Here an air cylinder's pull becomes the lifting torque of a worn arm. The origin is the shoulder axis, x points along the arm, and angles run anticlockwise seen from outside.

- The part turns on a bronze bush, 24 mm outside and 8 mm long, pressed into it.
- The cylinder's ball joint has an 11.11 mm stud at a radius of 75 mm and -140 degrees. The ball's centre lies 14.5 mm outside the part's outer face. Pull: 834 N, between -13 and -89 degrees.
- A strut on the outer face takes four M5 screws at x = 34 and 50, y = ±9.
- A fixed body lies 2 mm from the inner face and passes under the screws.
- From that body a 6 mm pin stands at radius 24. In use it moves from -15 to -90 degrees; it must catch the arm about 4 degrees beyond each end.
- One a year.

Everything attaches to two parallel faces, so this is a flat plate, laser-cut from 8 mm 6061-T6. The bush seat is reamed to 24 mm, and 8 mm is also the bush's length.

The thickness is needed against twist. The ball stands 14.5 + 4 = 18.5 mm from the plate's middle, so the pull can twist the tail with 834 × 0.0185 = 15 N m. Where the tail is 25 mm wide, near the stud, that makes about 36 MPa. A 5 mm plate would see more than twice as much.

The tail widens from a 10 mm radius at the stud toward the bush. A 7 mm arc slot clears the catch pin by 4 degrees at each end of its travel, and a broad round edge keeps metal outside it.

The four screws are countersunk in the inner face. A button head, 2.75 mm high, would strike the body that passes 2 mm away.

The part in CadQuery (millimetres):

```python
"""Shoulder lever, with its inner face on z = 0. Its tail takes the cylinder, and its arc slot clears the fixed body's catch pin, which only catches the arm if the cylinder lets go"""

from math import acos, atan2, cos, degrees, dist, radians, sin
import cadquery as cq

LIFT_RANGE = (15, 90)
STOP_D = 6
STOP_PLAY = 1
LEVER_SEAT_D = 24
STOP_OVERRUN = 4  # degrees by which the catch pin stands off at each end of the arm's normal travel
LINK_W = 35
HEAD_TAIL = 16
SHOULDER_STOP_R = 24
SHOULDER_LEVER, SHOULDER_LEVER_ANGLE = 75, -140
LEVER_T = 8
STRUT_HEAD = (27, 58)
LEVER_BOLTS, COUNTERSINK = [(x, y) for x in (34, 50) for y in (-9, 9)], 11.4  # for ISO 10642 M5
STUD_HOLE = 11.2
CLEAR = {3: 3.4, 4: 4.5, 5: 5.5, 6: 6.6, 8: 9}


def polar(r, angle):
    return r * cos(radians(angle)), r * sin(radians(angle))


def wrap(circles):
    """The outline that runs anticlockwise round (x, y, radius) circles."""
    tangents = []
    for (x0, y0, r0), (x1, y1, r1) in zip(circles, circles[1:] + circles[:1]):
        normal = degrees(atan2(y1 - y0, x1 - x0) - acos((r0 - r1) / dist((x0, y0), (x1, y1))))
        (dx0, dy0), (dx1, dy1) = polar(r0, normal), polar(r1, normal)
        tangents.append(((x0 + dx0, y0 + dy0), (x1 + dx1, y1 + dy1)))
    outline = cq.Workplane("XY").moveTo(*tangents[0][0])
    for (_, b), (c, _) in zip(tangents, tangents[1:] + tangents[:1]):
        outline = outline.lineTo(*b).tangentArcPoint(c, relative=False)
    return outline.close()


SHOULDER_TIP = polar(SHOULDER_LEVER, SHOULDER_LEVER_ANGLE)

slack, edge, end = degrees(STOP_PLAY / 2 / SHOULDER_STOP_R) - STOP_OVERRUN, LINK_W / 2 - 4, STRUT_HEAD[1] - 4
first, last = slack - LIFT_RANGE[1], -slack - LIFT_RANGE[0]
middle = (first + last) / 2
inner = SHOULDER_STOP_R - (STOP_D + STOP_PLAY) / 2
outer = SHOULDER_STOP_R + (STOP_D + STOP_PLAY) / 2

lever = wrap(
    [(end, -edge, 4), (end, edge, 4), (-HEAD_TAIL + 4, edge, 4), (*SHOULDER_TIP, 10), (6, -5, 29)]
).extrude(LEVER_T)

# seat, stud hole and arc slot
lever = (
    lever.pushPoints([(0, 0)])
    .circle(LEVER_SEAT_D / 2)
    .pushPoints([SHOULDER_TIP])
    .circle(STUD_HOLE / 2)
    .moveTo(*polar(inner, first))
    .threePointArc(polar(inner, middle), polar(inner, last))
    .tangentArcPoint(polar(outer, last), relative=False)
    .threePointArc(polar(outer, middle), polar(outer, first))
    .tangentArcPoint(polar(inner, first), relative=False)
    .close()
    .cutBlind(LEVER_T)
)

# bolt holes, countersunk from the inner face
inner_face = cq.Plane(origin=(0, 0, 0), xDir=(1, 0, 0), normal=(0, 0, -1))
result = (
    lever.copyWorkplane(cq.Workplane(inner_face))
    .pushPoints(LEVER_BOLTS)
    .cskHole(CLEAR[5], COUNTERSINK, 90)
)
```
